Twelve a year of this pinion are needed to drive the acetal ring gear of a prosthetic socket from a small gearmotor with 0.4 N m at most. The ring has 92 teeth of module 0.8 and 20 degrees, and its axis is 42.8 mm from the motor's. Measured up from the motor's face, the ring's teeth lie from 14.5 to 19.5 mm, the motor's 3 mm shaft with a 0.5 mm flat ends at 11.5, its boss at 1.5, a ball bearing of 4 mm bore sits from 19.9 to 22.4 in a housing that ends at 23, and the post that carries the motor surrounds everything up to 13.3 with a 9 mm bore, and has a 4 mm hole for a set screw's key at 6; post, motor and pinion must come out downward together.

The centre distance fixes the teeth: 2 x 42.8 / 0.8 - 92 = 15. At a pitch radius of 6 mm the motor's limit gives 67 N, and over a face of 5 mm about 58 MPa at the root of a full tooth. The teeth are thinned by 0.2 mm for backlash, from 1.26 to 1.06 mm at the pitch circle, which raises this by up to 1.26² / 1.06² = 1.41, to about 82 MPa. Free-cutting brass carries that, turns and hobs easily, and runs well on acetal.

Motor shaft and teeth do not overlap in height, so a hub of 7.5 mm reaches down to 2.5 mm above the motor's face and takes 9 mm of shaft. It is smaller than the 10 mm root circle, so the hob runs out freely.

The upper end is a 3.98 mm seat for the bearing, behind a 5.2 mm shoulder that ends 0.15 mm below the bearing and could touch only its inner ring. This spares the motor's shaft the tooth load on a long overhang. Seat and bore are turned in one chucking. The M3 set screw is only 2.5 mm long, so it lies below the hub's surface and turns clear of the post.

The model, in CadQuery:

```python
"""Motor pinion. Its axis is z, which points up; the motor's face lies at z = -42."""

import math
import cadquery as cq

JOURNAL = 3
SHAFT = 4
BEARING_FLANGE_T = 0.6
RING_T = 0.6
GEAR_RACE_D = SHAFT + 2 * RING_T
SET_M = 3
BLOCK_END = -19
MODULE = 0.8
MOTOR_TEETH = 15
BACKLASH = 0.2
COLLAR_TOP = BLOCK_END
GEAR_ROOM = (-28.5, -21.5)
FACE_Z = (-27.5, -22.5)
SHOULDER_Z = (GEAR_ROOM[0] + BEARING_FLANGE_T + 0.15, GEAR_ROOM[1] - BEARING_FLANGE_T - 0.15)
MOTOR_HUB = 7.5
MOTOR_HUB_END = -39.5
MOTOR_SET_Z = -36


def polar(radius, azimuth):
    return (radius * math.cos(math.radians(azimuth)), radius * math.sin(math.radians(azimuth)))


def turned(points):
    """The solid of a half section given as (radius, z)."""
    return cq.Workplane("XZ").polyline(points).close().revolve(360, (0, 0, 0), (0, 1, 0))


LEAD_IN = 0.3
SHAFT_SLIP = (SHAFT - 0.02) / 2
TAP_END = 0.4  # a set screw's hole runs out into the bore this far from the hub's axis


def gear(teeth, backlash=BACKLASH):
    """Involute spur teeth, 20 degrees, with one tooth on +x."""
    pitch = MODULE * teeth / 2
    base, tip, root = pitch * math.cos(math.radians(20)), pitch + MODULE, pitch - 1.25 * MODULE

    def involute(r):
        a = math.acos(min(base / r, 1))
        return math.tan(a) - a

    def half(r):
        return math.degrees((math.pi * MODULE / 2 - backlash) / (2 * pitch) + involute(pitch) - involute(r))

    def at(r, side, k):
        return polar(r, 360 * k / teeth + side * half(r))

    start = max(base, root)
    middle = start + 0.4 * (tip - start)
    outline = cq.Workplane("XY", origin=(0, 0, FACE_Z[0])).moveTo(*at(root, -1, 0))
    for k in range(teeth):
        if k > 0:
            outline = outline.lineTo(*at(root, -1, k))
        if base > root:
            outline = outline.lineTo(*at(start, -1, k))
        outline = (
            outline.threePointArc(at(middle, -1, k), at(tip, -1, k))
            .lineTo(*at(tip, 1, k))
            .threePointArc(at(middle, 1, k), at(start, 1, k))
        )
        if base > root:
            outline = outline.lineTo(*at(root, 1, k))
    return outline.close()


MOTOR_PINION_TOP, MOTOR_PINION_BORE = COLLAR_TOP - 0.3, 10.5


def motor_pinion_section(radius):
    return [
        (0, MOTOR_HUB_END),
        (MOTOR_HUB / 2 - LEAD_IN, MOTOR_HUB_END),
        (MOTOR_HUB / 2, MOTOR_HUB_END + LEAD_IN),
        (MOTOR_HUB / 2, FACE_Z[0]),
        (radius, FACE_Z[0]),
        (radius, FACE_Z[1]),
        (GEAR_RACE_D / 2, FACE_Z[1]),
        (GEAR_RACE_D / 2, SHOULDER_Z[1]),
        (SHAFT_SLIP, SHOULDER_Z[1]),
        (SHAFT_SLIP, MOTOR_PINION_TOP - LEAD_IN),
        (SHAFT_SLIP - LEAD_IN, MOTOR_PINION_TOP),
        (0, MOTOR_PINION_TOP),
    ]


bore = cq.Workplane("XY", origin=(0, 0, MOTOR_HUB_END)).circle(JOURNAL / 2).extrude(MOTOR_PINION_BORE)
set_hole = cq.Workplane("YZ", origin=(TAP_END, 0, MOTOR_SET_Z)).circle(SET_M / 2).extrude(MOTOR_HUB)

result = (
    turned(motor_pinion_section(4.5))
    .union(gear(MOTOR_TEETH).extrude(FACE_Z[1] - FACE_Z[0]))
    .cut(bore)
    .cut(set_hole)
)
```
